The tail of an elephant figure swings 20° to each side about an upright axis. This is its left-hand cover. All measures are from that axis, at the height of the core's upper end.

- The core, a 14 mm tube, runs 130 mm back, bends down on a 75 mm radius and ends 215 mm below its start, where a weld bead rounds its edge.
- The cover meets a right-hand one on the middle plane; both are glued round the core.
- The root passes through a slot in the body, 148 mm wide and 100 mm high with half-round ends, between 30 and 75 mm behind the axis. It must not touch. A cloth, glued round the slot's inner end and onto the end of the root, keeps the rain out.
- The tip should hang about 0.6 m down, and its lower part should sway by itself.
- Wrinkled skin, rainproof, no hard ends within reach.
- 20 a year; nobody here can carve.

Foam with a silicone coat gives both the skin and the sway. It is pressed in a shut mould, which puts the wrinkles in without carving: about 40 mm apart and up to 2 mm deep. Parting the tail on its middle plane leaves a half-round groove for the core and needs no slide.

The slot limits the root. In the plane 75 mm behind the axis a 20° swing moves its middle 27 mm sideways. Set aslant, its half width takes 39 mm more there, so it reaches 66 mm, inside the slot's 74 mm. Its height of 74 mm leaves 13 mm above and below at the slot's inner end, and about 7 mm below at the outer end. At full swing the slot's round end comes closest, about 4 mm from the root's lower side.

From there the tail thins to an 18 mm half width, swells to 22 mm for the tuft, and ends 615 mm down. Where the core stops, about 17 mm of foam still covers it at the side. A light touch meets only foam; a firm squeeze finds the tube, but its bead leaves no sharp edge. The last 400 mm has no core and trails behind the swing.

CAD program (CadQuery, mm):

```python
"""Left tail. The swing axis stands at x = -1785, y = 0, and the core's upper end lies at z = 1415; +X is forward, +Y the elephant's left, +Z up."""

import math
import cadquery as cq

LIMB_D = 14
KNUCKLE_D = 22
TAIL_X = -1785
TAIL_Z, TAIL_BEND_R = 1415, 75
TAIL_CORE = (-1915, TAIL_Z), (-1917, 1200)  # below its core the tail is soft and swings
TAIL_ROWS = [(-1815, 1452, -1815, 1378, 40, 0.5, 2.0), (-1890, 1442, -1866, 1372, 36, 0.5, 2.0), (-1944, 1360, -1884, 1345, 30, 0.5, 2.0),
             (-1942, 1200, -1892, 1200, 24, 0.5, 2.0), (-1936, 980, -1900, 980, 18, 0.5, 2.0), (-1947, 880, -1889, 880, 22, 0.5, 2.0),
             (-1923, 800, -1913, 800, 6, 0.5, 2.0)]
TAIL_CREASES = (40, 2)
TAIL_POINTS = 12  # points round a section of the tail
EDGE_STEPS = 4  # steps to an edge


def flowing(rows):
    """The length of a shape, and its row at any share of that length, on curves that never overshoot the given rows."""
    steps = [max(math.dist(a[:2], b[:2]), math.dist(a[2:4], b[2:4]), abs(a[4] - b[4])) for a, b in zip(rows, rows[1:])]
    rates = [[(v - u) / h for u, v in zip(a, b)] for a, b, h in zip(rows, rows[1:], steps)]
    slopes = [rates[0], *([2 * p * q / (p + q) if p * q > 0 else 0 for p, q in zip(a, b)] for a, b in zip(rates, rates[1:])), rates[-1]]
    marks = [sum(steps[:k]) for k in range(len(steps) + 1)]

    def row_at(share):
        k = min(sum(mark <= share * marks[-1] for mark in marks), len(steps)) - 1
        t, h = (share * marks[-1] - marks[k]) / steps[k], steps[k]
        return [(1 + 2 * t) * (1 - t) ** 2 * a + t * (1 - t) ** 2 * h * p + t * t * (3 - 2 * t) * b + t * t * (t - 1) * h * q
                for a, b, p, q in zip(rows[k], rows[k + 1], slopes[k], slopes[k + 1])]
    return marks[-1], row_at


def surface_point(row, angle, sunk=0):
    """A point of a row's outline; angle 0 is its first edge. It is sunk toward the row's middle."""
    xa, za, xb, zb, y, widest, full = row
    c, s = math.cos(angle), math.sin(angle)
    reach = (abs(c) ** full + abs(s) ** full) ** (-1 / full)
    toward, dy = reach * c * (widest if c > 0 else 1 - widest), reach * s * y
    dx, dz = (xa - xb) * toward, (za - zb) * toward
    left = 1 - sunk / math.hypot(dx, dy, dz)
    return cq.Vector(xa + (xb - xa) * widest + dx * left, dy * left, za + (zb - za) * widest + dz * left)


def outline(points):
    """A smooth closed curve, as one edge for every few steps."""
    def at(k):
        return points[k % len(points)]

    def way(k):
        return ((at(k + 1) - at(k - 1)) * 8 - (at(k + 2) - at(k - 2))) * (1 / 12)

    return [cq.Edge.makeSpline([at(k + j) for j in range(EDGE_STEPS + 1)], tangents=[way(k), way(k + EDGE_STEPS)],
                               parameters=list(range(EDGE_STEPS + 1)), scale=False)
            for k in range(0, len(points), EDGE_STEPS)]


def banded(sections):
    """A loft with a straight band from each section to the next."""
    bands = [cq.Face.makeRuledSurface(p, q) for a, b in zip(sections, sections[1:]) for p, q in zip(a, b)]
    ends = [cq.Face.makeFromWires(cq.Wire.assembleEdges(section)) for section in (sections[0], sections[-1])]
    return cq.Solid.makeSolid(cq.Shell.makeShell([ends[0], *bands, ends[1]]))


def angles(count):
    return [2 * math.pi * (j + 1.5) / count for j in range(count)]


def creased(rows, creases, around):
    """The sections of a wrinkled shape through rows: bands between V-shaped creases that wander and fade as they run round it."""
    (length, row_at), (pitch, depth) = flowing(rows), creases
    count = max(round(length / pitch), 1)
    step, lip = 1 / count, min(2.2 * depth, 0.18 * pitch) / length

    def section(share, wander=lambda a: 0, sunk=lambda a: 0):
        return outline([surface_point(row_at(share + wander(a)), a, sunk(a)) for a in angles(around)])

    sections = [section(0)]
    for share in [(i + 0.5) * step for i in range(count)]:
        n = share * length / pitch

        def wander(a):
            return step * (0.2 * math.sin(2.3 * n) * math.cos(3 * a) + 0.09 * math.sin(1.1 * n + 1) * math.cos(7 * a))

        def sunk(a):
            return depth * (0.6 + 0.25 * math.cos(1.7 * n) * math.cos(3 * a) + 0.3 * math.sin(2.9 * n) * math.cos(4 * a))

        sections += [section(share - lip, wander), section(share, wander, sunk), section(share + lip, wander)]
    return [*sections, section(1)]


def tail_core_path():
    (x0, z0), (x1, z1) = TAIL_CORE
    run = math.dist(*TAIL_CORE)
    ux, uz = (x1 - x0) / run, (z1 - z0) / run
    trim = TAIL_BEND_R * math.tan(math.acos(-ux) / 2)  # from the corner to either end of the bend
    return (
        cq.Workplane("XZ")
        .moveTo(TAIL_X - KNUCKLE_D / 2, TAIL_Z)
        .lineTo(x0 + trim, z0)
        .tangentArcPoint((x0 + trim * ux, z0 + trim * uz), relative=False)
        .lineTo(x1, z1)
        .wire()
    )


def channel(path, radius):
    """The room that a bent rod or tube takes."""
    return cq.Workplane("YZ", origin=(TAIL_X - KNUCKLE_D / 2, 0, TAIL_Z)).circle(radius).sweep(path)


FAR = 2500
LEFT = cq.Workplane("XY").box(2 * FAR, FAR, 2 * FAR, centered=(True, False, True))


def make_left_tail():
    hide = banded(creased(TAIL_ROWS, TAIL_CREASES, around=TAIL_POINTS))
    return cq.Workplane(obj=hide).intersect(LEFT).cut(channel(tail_core_path(), LIMB_D / 2))


result = make_left_tail()
```
